A vertical nylon pinion must turn a horizontal 3 mm steel axle, knurled 0.05 mm proud, at 1/1.6 of its own speed through this gear. The pinion has 10 teeth of module 0.8 and 20°, shifted outward by 0.3 module, with a root radius of 3.24 and a tip radius of 5.04 mm; its axis crosses the axle, and it stands from 3.6 to 8.1 mm above the axle's centre. On the axle, measured from that crossing, a bearing wall begins at 11 mm and also limits the axle's end play to about 0.1 mm on this side, the greased chamber leaves a radius of 8.4 mm, a hand shoving the machine puts 17 N on one tooth, and 200,000 gears are needed a year.

The axes cross at right angles, so this is a face gear, with 10 × 1.6 = 16 teeth. Each tooth follows the rack that rolls on the pinion at that radius, which sets how wide the ring of teeth can be. Near a radius of 6.0 the contact would reach the pinion's base circle, and at 7.8 the teeth come to a point. They stand between 6.4 and 7.8.

A tooth is about 2.4 thick at its foot and 1.7 high. 17 N at the tip gives 17 × 1.7 / (1.4 × 2.4² / 6), or about 22 MPa, which acetal bears. Acetal also runs well on the nylon pinion.

A plate 1.5 thick backs the teeth. Behind it a 6 mm hub runs on to 10.9 mm, so it stops against the bearing wall and sets the end play. It also lengthens the pressed bore of 2.94 to 5.6 mm. All teeth face one way, so the mould simply opens.

The model, in FreeCAD:

```python
"""Crown gear. Face gear; z is the distance from the pinion's axis"""

import math
import FreeCAD as App
import Part
from FreeCAD import Vector

FINE_DRAFT = 0.6  # degrees, on the hub; the bore is straight
CROWN_MODULE = 0.8
PRESSURE_ANGLE = 20
BACKLASH = 0.1
PINION_TEETH = 10
CROWN_TEETH = 16
PINION_SHIFT = 0.3
CROWN_R = (6.4, 7.8)
CROWN_RIM, CROWN_WEB = CROWN_R[1] + 0.15, 1.5
CROWN_ROOT = CROWN_MODULE * (PINION_TEETH / 2 + PINION_SHIFT + 1.25)  # from the pinion's axis
SHAFT_D, HUB_D = 3, 6  # axle and hub
PRESS_FIT = 0.06
PRESS_BORE = SHAFT_D - PRESS_FIT
END_PLAY = 0.25  # of the axle in all, half of it on this side; the gear is pressed on to a gauge
CHAMBER = (22, 17)


def tan(degrees):
    return math.tan(math.radians(degrees))


def column(d, root, tip, draft=FINE_DRAFT):
    """Round boss or cored hole along z: d across at the tip, wider by the draft at the root."""
    height = abs(tip - root)
    base, way = Vector(0, 0, root), Vector(0, 0, 1 if tip > root else -1)
    if draft:
        return Part.makeCone(d / 2 + height * tan(draft), d / 2, height, base, way)
    return Part.makeCylinder(d / 2, height, base, way)


def lead_in(d, mouth, way, size=0.3):
    """Chamfers the mouth of a hole that runs from there up (way 1) or down (-1)."""
    return column(d - 0.2, mouth, mouth + way * (size + 0.1), 45)


def tooth_half_angle(module, teeth, shift, r):
    """Half the angle that an involute tooth takes up at radius r, without backlash."""
    involute = lambda a: math.tan(a) - a
    alpha = math.radians(PRESSURE_ANGLE)
    base = module * teeth / 2 * math.cos(alpha)
    return (math.pi / 2 + 2 * shift * math.tan(alpha)) / teeth + involute(alpha) - involute(math.acos(min(base / r, 1)))


def press_bore(shape, low, high, d=PRESS_BORE):
    shape = shape.cut(column(d, low, high, 0))
    shape = shape.cut(lead_in(d, low, 1, 0.25))
    return shape.cut(lead_in(d, high, -1, 0.25))


def polygon_face(points):
    return Part.Face(Part.makePolygon(points + points[:1]))


pitch = CROWN_MODULE * PINION_TEETH / 2
tip, root = pitch + CROWN_MODULE * (PINION_SHIFT - 0.9), CROWN_ROOT
end = CHAMBER[0] / 2 - END_PLAY / 2
sections = []
for r in (CROWN_R[0], sum(CROWN_R) / 2, CROWN_R[1]):  # at each radius the tooth is the rack that rolls on the pinion there
    rolling = r * PINION_TEETH / CROWN_TEETH
    slope = math.tan(math.acos(pitch * math.cos(math.radians(PRESSURE_ANGLE)) / rolling))
    thick = math.pi * r / CROWN_TEETH - rolling * tooth_half_angle(CROWN_MODULE, PINION_TEETH, PINION_SHIFT, rolling) - BACKLASH / 2
    half = lambda z: min(max(thick + (z - rolling) * slope, 0.1), math.pi * r / CROWN_TEETH - 0.14)
    sections.append([
        Vector(r, -half(tip), tip),
        Vector(r, half(tip), tip),
        Vector(r, half(root), root + 0.05),
        Vector(r, -half(root), root + 0.05),
    ])

# flat ends, tip and root, and ruled flanks
faces = [polygon_face(sections[0]), polygon_face(sections[-1])]
for a, b in ((0, 1), (3, 2)):
    faces.append(polygon_face([s[a] for s in sections] + [s[b] for s in reversed(sections)]))
for a, b in ((0, 3), (1, 2)):
    flank = Part.makeLoft([Part.makePolygon([s[a], s[b]]) for s in sections], False, True)
    faces.extend(flank.Faces)
tooth = Part.Solid(Part.Shell(faces))

rim = column(2 * CROWN_RIM, root, root + CROWN_WEB, draft=0)
hub = column(HUB_D, root + CROWN_WEB, end)
teeth = [tooth.rotated(Vector(0, 0, 0), Vector(0, 0, 1), i * 360 / CROWN_TEETH) for i in range(CROWN_TEETH)]
crown = rim.multiFuse([hub] + teeth).removeSplitter()
crown = press_bore(crown, root, end)

result = crown.removeSplitter()
Part.show(result)
```
